- Four glass syringes hang from this part. It joins each to its own tube and its own pressure sensor.
- Datum: its underside, and the middle of the syringe row.
- Syringes: 18 mm barrels at ±12 and ±36, with 1/4-28 flat-bottom ends that need ports 10 mm deep, from below.
- For each: one tube fitting at the back and one sensor in front, both 1/4-28 flat-bottom; the sensor has a 14 mm hexagon.
- Above it lies an aluminium beam 24 mm wide, with M4 screws coming down at ±24.
- Room along the row: from -55 to 50.
- Pressure: 5.5 bar, or 370 N upward from four syringes. When they draw, the pull is small.
- Organic solvents and dilute acids; 5 to 40 °C.
- 300 a year.

Three threaded ports must meet in one small passage for each syringe, in a material that solvents don't attack. Glass-filled PPS does that and is stiff enough to hold fine threads. The block is milled from solid, 92 x 26 x 22 mm, in four set-ups: one for each face that has ports or threads.

A 2 mm hole rises from the syringe's port. A 1.6 mm hole crosses it 15 mm above the underside, from the back port to the front one, so the sensor reads the pressure right at the syringe. At that height, 2.2 mm of wall remain between the bottom port and the side ports.

Pressure drives the block up against the beam, so the beam takes the 370 N. The two M4 screws only hold it when the syringes draw. Their threads are 10 mm deep and lie midway between ports, with almost 7 mm of plastic to the nearest one. Each syringe stays separate, so one blocked channel shows on its own sensor.

The part in CadQuery (millimetres):

```python
"""Head block. Four syringes screw in from below; each passage meets a port for its line at the back, and one for its pressure sensor in front."""

import cadquery as cq

PITCH = {3: 0.5, 4: 0.7, 5: 0.8, 6.35: 0.907, 8: 1.0}  # 6.35 is 1/4-28 UNF, 8 is M8 x 1
PORT_D, PORT_DEPTH, PORT_THREAD, PASSAGE_D = 6.35, 10, 8.3, 1.6  # 1/4-28 flat-bottom port
SYRINGE_XS = [-102, -78, -54, -30, 30, 54, 78, 102]
HEAD_BLOCK_X, HEAD_BLOCK_L, HEAD_BLOCK_W, HEAD_BLOCK_H, SIDE_PORT_Z = 66, 92, 26, 22, 15
HEAD_BLOCK_PORTS = [x - HEAD_BLOCK_X for x in SYRINGE_XS[4:]]
HEAD_BLOCK_SCREW_X = 24
UP = (0, 0, 1)
DOWN = (0, 0, -1)
RIGHT = (1, 0, 0)
BACK = (0, 1, 0)
FRONT = (0, -1, 0)
SIDES = (-1, 1)


def holes(body, origin, out, xs, d, depth, tip=False):
    """Holes in a face that looks along out; tip leaves the drill's point."""
    places = body.copyWorkplane(cq.Workplane(cq.Plane(origin, RIGHT, out))).pushPoints([(x, 0) for x in xs])
    if not tip:
        return places.hole(d, depth)
    drill = (
        cq.Workplane("XZ")
        .polyline([(0, 0), (d / 2, 0), (d / 2, -depth), (0, -depth - 0.3 * d)])
        .close()
        .revolve(360, (0, 0), (0, 1))
        .val()
    )
    return places.cutEach(lambda place: drill.moved(place))


def tapped(body, origin, out, xs, d, depth):
    """Blind threads, drilled two pitches deeper."""
    body = holes(body, origin, out, xs, round(d - PITCH[d], 1), depth + 2 * PITCH[d], tip=True)
    return holes(body, origin, out, xs, d, depth)


def ports(body, origin, out):
    body = holes(body, origin, out, HEAD_BLOCK_PORTS, 5.5, PORT_DEPTH)
    return holes(body, origin, out, HEAD_BLOCK_PORTS, PORT_D, PORT_THREAD)


half = HEAD_BLOCK_W / 2
head = cq.Workplane("XY").box(HEAD_BLOCK_L, HEAD_BLOCK_W, HEAD_BLOCK_H, centered=(True, True, False))
head = ports(head, (0, 0, 0), DOWN)
for way in (FRONT, BACK):
    head = ports(head, (0, way[1] * half, SIDE_PORT_Z), way)
head = holes(head, (0, 0, 0), DOWN, HEAD_BLOCK_PORTS, 2, SIDE_PORT_Z + 1.2, tip=True)
head = holes(head, (0, half, SIDE_PORT_Z), BACK, HEAD_BLOCK_PORTS, PASSAGE_D, HEAD_BLOCK_W)
head = tapped(head, (0, 0, HEAD_BLOCK_H), UP, [side * HEAD_BLOCK_SCREW_X for side in SIDES], 4, 10)

result = head
```
